Two fingers squeeze this lever to work a plant sprayer's pump. All positions are from its pivot axis.

- Pivot: two pins, 4.4 mm in diameter, one each side, from 6.2 to 8.0 mm off the middle plane.
- Plunger: its flat end, 2.5 mm ahead and 14.5 mm below, is to be pushed 9.3 mm straight back. It pushes out with 14 N at rest.
- Stop block, 17.6 mm wide, astride the pump cylinder: its top is 9.6 mm below, from 12.5 to 19 mm behind. Its front slopes down and back from there, 34° off the vertical, to 16 mm below. Use it to limit both ends of travel.
- The cylinder, 15 mm across, fills the middle behind the plunger.
- At full squeeze the bottle's shoulder lies about 66 mm below.
- Fingers pull about 40 mm below the pivot: 27 N normally, 70 N at worst. No sharp edges.
- 300,000 a year, 5,000 squeezes each.

The trigger is a PP channel, open at the rear, with 1.7 mm walls. The channel is stiff for its weight, and its core draws straight out. Two pins in the mould form the pivot holes, 4.7 mm wide, and the sides spring apart to snap over the pivot pins.

Three ribs inside push the plunger. Their noses have a 6 mm radius centred 8.5 mm ahead of the pivot and 14 mm below it, so they roll and slide on the flat end as the trigger turns. A swing of 34° gives the 9.3 mm stroke. The lever at the fingers is 40/14 = 2.9 at first and 2.4 at the end.

Two tails reach back over the stop block and rest on its top, which holds the plunger in. At full squeeze the straight heel lands flat on the sloping front, with about 70 × 40 / 19 = 150 N.

The finger face is a hollow curve with its long side edges rounded to 2 mm. Fingers also reach the edges across the tip and along the channel's rear rims below the heel. Left square, with no round at all, these would miss the call for no sharp edges, so they are rounded to 0.5 mm, and the tip's corners to 2 mm. In the model the rims keep 1.2 mm of their 1.7 mm width flat, and their inner edges are square; the mould's core gets a 0.3 mm corner at its root, which rounds them too and leaves 0.9 mm flat. The tip swings to 59 mm below the pivot and clears the bottle. The 70 N case leaves little margin and needs a test.

The model, in CadQuery:

```python
"""Trigger."""

import math
import cadquery as cq

DRAFT = 0.6  # the least that the moulds take
PIN_R = 2.2
HEEL_X, HEEL_Z, TRIGGER_ROUND = 5, -22.8, 2
TRIGGER_Y = 8.4
TRIGGER_TAPER = 3.5
TRIGGER_WALL = 1.7
FINGER_ARC, KNUCKLE, TRIGGER_BACK = (-124, 35, 125.7), (-2.6, -3, 5.2), ((-0.8, -25), (-14, -39.8), (-30.4, -50.7))
EAR_R, KNUCKLE_TOP, PUSHER, PUSHER_Y = 4.7, 1, (-8.5, -14, 6), 2.4
TAIL, TAIL_ROUND = ((HEEL_X, -9.8), (19, -9.5), (19, -5.5), (9, 1.8)), 5  # the fork's tails, which rest on the stop block
EDGE_ROUND = 0.5  # across the tip and along the rear rims, where fingers reach; the mould's core rounds the rims' inner edges
EYELET_R = PIN_R + 0.15
SIDE = TRIGGER_Y + 1  # just outside the trigger's sides


def lean(length, degrees=DRAFT):
    """How far a wall leans over a length."""
    return length * math.tan(math.radians(degrees))


def on_circle(x, z, radius, degrees):
    """The point of a circle at an angle."""
    angle = math.radians(degrees)
    return x + radius * math.cos(angle), z + radius * math.sin(angle)


def side_plane():
    """The plane beside the trigger, from which profiles run across its width."""
    return cq.Workplane("XZ", origin=(0, SIDE, 0))


def trigger_plan(inset):
    """The trigger's width, which narrows toward the front."""
    y = TRIGGER_Y - inset
    side = [(HEEL_X + 20, y + lean(20)), (HEEL_X, y), (HEEL_X - 45, y - lean(45, TRIGGER_TAPER))]
    return (
        cq.Workplane("XY", origin=(0, 0, -70))
        .polyline(side + [(x, -y) for x, y in reversed(side)])
        .close()
        .extrude(140)
    )


def trigger_outline():
    start, middle, end = TRIGGER_BACK
    tip = (end[0] - 0.6, end[1] + 0.8)  # just behind the finger face, so that the tip's front edge is rounded too
    ear = [on_circle(0, 0, EAR_R, degrees) for degrees in (70, 95, 120)]
    return (
        side_plane()
        .moveTo(*end)
        .threePointArc(middle, start)
        .polyline([(HEEL_X, HEEL_Z), *TAIL, ear[0]], includeCurrent=True)
        .threePointArc(ear[1], ear[2])
        .polyline([(-9, KNUCKLE_TOP - 0.2), tip], includeCurrent=True)
        .close()
        .extrude(2 * SIDE)
        .edges(cq.selectors.NearestToPointSelector((TAIL[0][0], 0, TAIL[0][1])))
        .fillet(TAIL_ROUND)
        .edges(cq.selectors.NearestToPointSelector((start[0], 0, start[1])))
        .fillet(TRIGGER_ROUND)  # lets the rims' rounds run on to the heel
        .intersect(trigger_plan(-0.02))  # a hair wide, so that the rounds cut cleanly into the sides
        .faces("<Z")
        .edges("not |Y")
        .fillet(TRIGGER_ROUND)  # the tip's corners
        .faces("<Z")
        .edges("|Y")
        .fillet(EDGE_ROUND)  # across the tip, and from there on along the rims
    )


def trigger_channel():
    channel = (
        side_plane()
        .polyline([(-38, -56), (22, -56), (22, 8), (-12, 8), (-12, KNUCKLE_TOP), (KNUCKLE[0], KNUCKLE_TOP), (KNUCKLE[0] - 1, KNUCKLE[1]), (-38, KNUCKLE[1])])
        .close()
        .extrude(2 * SIDE)
        .cut(side_plane().moveTo(*FINGER_ARC[:2]).circle(FINGER_ARC[2] + TRIGGER_WALL).extrude(2 * SIDE))
        .union(side_plane().moveTo(*KNUCKLE[:2]).circle(KNUCKLE[2] - TRIGGER_WALL).extrude(2 * SIDE))
        .union(
            side_plane()
            .polyline([(-12, KNUCKLE_TOP), (KNUCKLE[0] - 1.5, KNUCKLE_TOP), (KNUCKLE[0] - 1.5, KNUCKLE[1]), (22, KNUCKLE[1]), (22, 8), (-12, 8)])
            .close()
            .extrude(2 * SIDE)
        )
        .intersect(trigger_plan(TRIGGER_WALL))
    )
    # three ribs that push the plunger
    ribs = (
        cq.Workplane("YZ", origin=(PUSHER[0] - 1, 0, PUSHER[1]))
        .rarray(PUSHER_Y, 1, 3, 1)
        .rect(1.4, 3 * PUSHER[2])
        .extrude(PUSHER[2] + 2, taper=1)
        .intersect(side_plane().moveTo(*PUSHER[:2]).circle(PUSHER[2]).extrude(2 * SIDE))
    )
    return channel.cut(ribs)


kx, kz, kr = KNUCKLE

# the fingers' face
blade = (
    side_plane()
    .polyline([(-38, -60), (21, -60), (21, kz), (-38, kz)])
    .close()
    .extrude(2 * SIDE)
    .cut(side_plane().moveTo(*FINGER_ARC[:2]).circle(FINGER_ARC[2]).extrude(2 * SIDE))
    .intersect(trigger_plan(0))
    .edges("not %LINE")
    .fillet(TRIGGER_ROUND)
)

arc = [on_circle(kx, kz, kr, degrees) for degrees in (135, 200, 265)]
knuckle = (
    side_plane()
    .moveTo(*arc[0])
    .threePointArc(arc[1], arc[2])
    .polyline([(21, kz - kr), (21, 8), on_circle(*arc[0], 12, 45)], includeCurrent=True)
    .close()
    .extrude(2 * SIDE)
    .intersect(trigger_plan(0))
    .edges("not %LINE")
    .fillet(TRIGGER_ROUND - 1)
)

result = (
    blade.union(knuckle)
    .intersect(trigger_outline())
    .cut(trigger_channel())
    .cut(side_plane().circle(EYELET_R).extrude(2 * SIDE))
)
```
